- Low-voltage terminal of resin-cast transformers and voltage sensors: it joins a lead inside the resin to a ring lug outside. At most 5 A in service.
- Datum: the resin's face.
- Inside: a Ø3 mm copper lead comes up along the axis and ends 8 mm below the face. It is soldered on before casting.
- Outside: an M5 × 8 screw holds a lug 1 mm thick, tightened with 2 N m.
- An earthed plate up to 4 mm thick lies on the resin, with a hole of at least Ø18 round the terminal. The lug must stay clear of it.
- Resin must not reach the thread while it is cast.
- Nearest neighbour in the resin: a Ø20 metal insert, 22 mm from axis to axis.
- 18 per panel, 5400 a year.

This terminal has to take solder at one end and a screw at the other, and stay fast in resin. Free-cutting brass does all that and turns quickly, which counts at 5400 a year.

It is a Ø10 mm pin, 22 mm long, with 14 mm in the resin. The other 8 mm stand out, so the lug lies at least 4 mm above the earthed plate. The screw clamps the lug on brass and does not pull on the resin.

The M5 thread is 10 mm deep, and the screw uses 7 mm of it. From below, a Ø3.1 cup takes 6 mm of the lead, with 0.5 mm left for solder. Between the two, 5.5 mm of solid brass keeps solder and resin out of the thread.

A waist, 4 mm long and 1 mm deep, fills with resin and locks the pin lengthwise. The tightening torque loads the bond with only 2000 / (283 × 5 + 100 × 4) ≈ 1.1 MPa.

The part in OpenSCAD (millimetres):

```openscad
// Insert M5.

$fn = 96;

TAIL_WIRE = 3;
// diameter, length, thread and its depth
d = 10;
length = 14;
screw = 5;
depth = 10;
SOLDER_CUP = [TAIL_WIRE + 0.1, 6];  // in the floor of an insert that takes a lead
TERMINAL_RISE = 8;  // the M5 inserts stand out of the resin, for ring lugs
EDGE = 0.5;
eps = 0.01;

function about(middle, size) = [middle - size / 2, middle + size / 2];

waist = about(-length / 2, 4);

module insert_body() {
    r = d / 2;
    rotate_extrude()
        polygon([
            [0, TERMINAL_RISE], [r, TERMINAL_RISE],
            [r, waist[1]], [r - 1, waist[1]], [r - 1, waist[0]], [r, waist[0]],
            [r, 1 - length], [r - 1, -length], [0, -length]
        ]);
}

// A lead is soldered into its floor before the resin is cast.
module cupped_body() {
    difference() {
        insert_body();
        translate([0, 0, -length - eps])
            cylinder(d = SOLDER_CUP[0], h = SOLDER_CUP[1] + EDGE + eps);
    }
}

difference() {
    cupped_body();
    translate([0, 0, TERMINAL_RISE - depth])
        cylinder(d = screw, h = depth + eps);
}
```
